At one front corner of a railed deck there is no post. The rail has to turn 90° between two posts that stand 185 mm and 195 mm from the point where the rail lines cross. Pipe clamps for 28 mm line pipe sit on both posts: each socket begins 26 mm from its post's centre and grips the next 26 mm. A rider may lean on the corner with 300 N. Hands slide along it, so it should have no sharp edge or step. Two levels of the rail use this piece, 40 a year, in a dry hall.

A bent pipe turns the corner without a fitting or a weld, and leaves a smooth run for the hand. I use 28 × 2 mm S235 line pipe, which fits the clamps as it comes, and powder coat it after bending.

The ends stop at the sockets' floors: 185 − 26 = 159 mm and 195 − 26 = 169 mm from the corner point. A bend of 90 mm centreline radius leaves straight ends of 69 and 79 mm. Each clamp needs 26 mm of straight pipe, so the bend stays well clear of both.

Taken as a cantilever over its longer side, 169 mm, a 300 N push gives 51 N m. On a modulus of 992 mm³ that is 51 MPa, so the 2 mm wall is ample.

The model, in OpenSCAD:

```openscad
// Left corner rail.

$fn = 192;

DECK_W = 1780;
DECK_L = 2480;
PIPE_D = 28;
PIPE_WALL = 2;
BEND_R = 90;
POST_INSET = 45;
POST_PITCH = 400;
LATCH_POST_X = -660;
CLAMP_SEAT = 26;
POST_X = DECK_W / 2 - POST_INSET;
POST_Y = DECK_L / 2 - POST_INSET;
SIDE_POST_Y = [for (k = [0:5]) (k - 2.5) * POST_PITCH];
CORNER_Y = POST_Y - SIDE_POST_Y[5];
ELL = [POST_X + LATCH_POST_X - CLAMP_SEAT, CORNER_Y - CLAMP_SEAT];
eps = 0.01;

// Solid round bar along the ell, each end lengthened by extra
module ell_bar(r, extra = 0) {
    // leg along x
    translate([BEND_R - eps, 0, 0])
        rotate([0, 90, 0])
            cylinder(r = r, h = ELL[0] - BEND_R + eps + extra);

    // leg along y
    translate([0, BEND_R - eps, 0])
        rotate([-90, 0, 0])
            cylinder(r = r, h = ELL[1] - BEND_R + eps + extra);

    // bend
    translate([BEND_R, BEND_R, 0])
        rotate([0, 0, 180])
            rotate_extrude(angle = 90)
                translate([BEND_R, 0])
                    circle(r = r);
}

difference() {
    ell_bar(PIPE_D / 2);
    ell_bar(PIPE_D / 2 - PIPE_WALL, extra = 1);
}
```
